- Holds a 49 g slide-in battery in a drone, and frees it at the press of one finger, with 15 N at most.
- Datum: top face of the battery's lid, z up; y from the battery's front end toward the tail, where it comes out; x from the centre line.
- Lid: ABS, ends at y 71.5. Two ribs stand on it at x ±6, 1 mm wide and 2 mm high, and end at y 47.
- Bay roof: z 3.7, ending at y 64.2. Behind it is an open gap, then the drone's tail wall, with its inner face at y 66.7. The wall's opening for the latch is 16.8 mm wide and reaches z 3.7.
- The latch must snap in by itself when the battery is pushed home.
- A hard landing at five times gravity pulls with 2.4 N.
- Thousands of presses, dry, by children too.
- 200,000 needed each year.

A springy leaf does the whole job without a separate spring. Moulded in ABS, it can be welded to the ABS lid.

Its foot, 12 mm long, straddles the two ribs, which place it. From there a leaf 16 mm wide runs 25.5 mm back through the tail's opening. It thins from 2.5 to 1.5 mm, which spreads the bending along it.

The barb is 1.2 mm high. It stands in the gap behind the roof and catches 0.9 mm of the tail wall over a width of 10 mm, ample for 2.4 N. Its sloping front presses the leaf down on the way in.

With ABS at 2.3 GPa, about 11 N at the tab lowers the barb by 0.9 mm. After 1.9 mm the tab lands on the lid, at about 15 N and 21 MPa at the root. A hard press therefore cannot overbend the leaf. A 0.6 mm radius eases the root, and two small ridges give the finger grip.

The model, in CadQuery:

```python
"""Battery latch. Its foot straddles the lid's ribs. The barb catches 0.9 behind the tail's wall; pressed, the tab lands on the lid over the case's end wall.
Drawn in the drone's own coordinates: the lid's top face is at z 43.5 and the battery's front end at y -23."""

import cadquery as cq

THIN = 1.0  # covers and ribs
RIB_DRAFT = 0.6
DECK_Z = 47.2  # underside of the deck
PACK = dict(top=43.5)
LATCH = dict(half=8, foot=13, root=25, end=50.5, top=DECK_Z - 0.3, thick=(2.5, 1.5), barb=43.5, barb_half=5, high=1.2, ramp=2.6)  # a leaf over the closed lid
KEY = dict(x=6, wide=1.0, high=2)  # two ribs on the lid: they carry the latch, and keep a cartridge that is upside down out of the tail
SIDE = "YZ"  # corners are y, z; it looks along +x

k, seat = LATCH, PACK["top"]
top, (root, tip), inner = k["top"], k["thick"], KEY["x"] + KEY["wide"] / 2 + 0.05

leaf = (
    cq.Workplane(SIDE)
    .polyline([(k["foot"], seat), (k["root"], seat), (k["root"], top - root), (k["end"], top - tip), (k["end"], top), (k["foot"], top)])
    .close()
    .extrude(k["half"], both=True)
    .edges(cq.selectors.NearestToPointSelector((0, k["root"], top - root)))
    .fillet(0.6)
    .edges(cq.selectors.NearestToPointSelector((0, k["end"], top)))
    .fillet(0.5)
)
drafted = (
    cq.Workplane("XY", origin=(0, (k["foot"] + k["end"]) / 2, seat))
    .placeSketch(cq.Sketch().rect(2 * k["half"], k["end"] - k["foot"]).vertices().fillet(1))
    .extrude(top - seat, taper=RIB_DRAFT)
)
channel = cq.Workplane("XY", origin=(0, k["foot"] - 1, seat)).box(
    2 * inner, k["root"] - THIN + 0.05 - (k["foot"] - 1), KEY["high"], centered=(True, False, False)
)
barb = (
    cq.Workplane(SIDE)
    .polyline([(k["barb"] - k["ramp"], top), (k["barb"], top), (k["barb"], top + k["high"]), (k["barb"] - 0.5, top + k["high"])])
    .close()
    .extrude(k["barb_half"], both=True)
)
grip = (
    cq.Workplane("XY", origin=(0, 0, top))
    .pushPoints([(0, y + 0.4) for y in (k["end"] - 1.4, k["end"] - 3.2)])
    .rect(2 * (k["half"] - 1), 0.8)
    .extrude(0.3)
)

result = leaf.intersect(drafted).cut(channel).union(barb).union(grip)
```
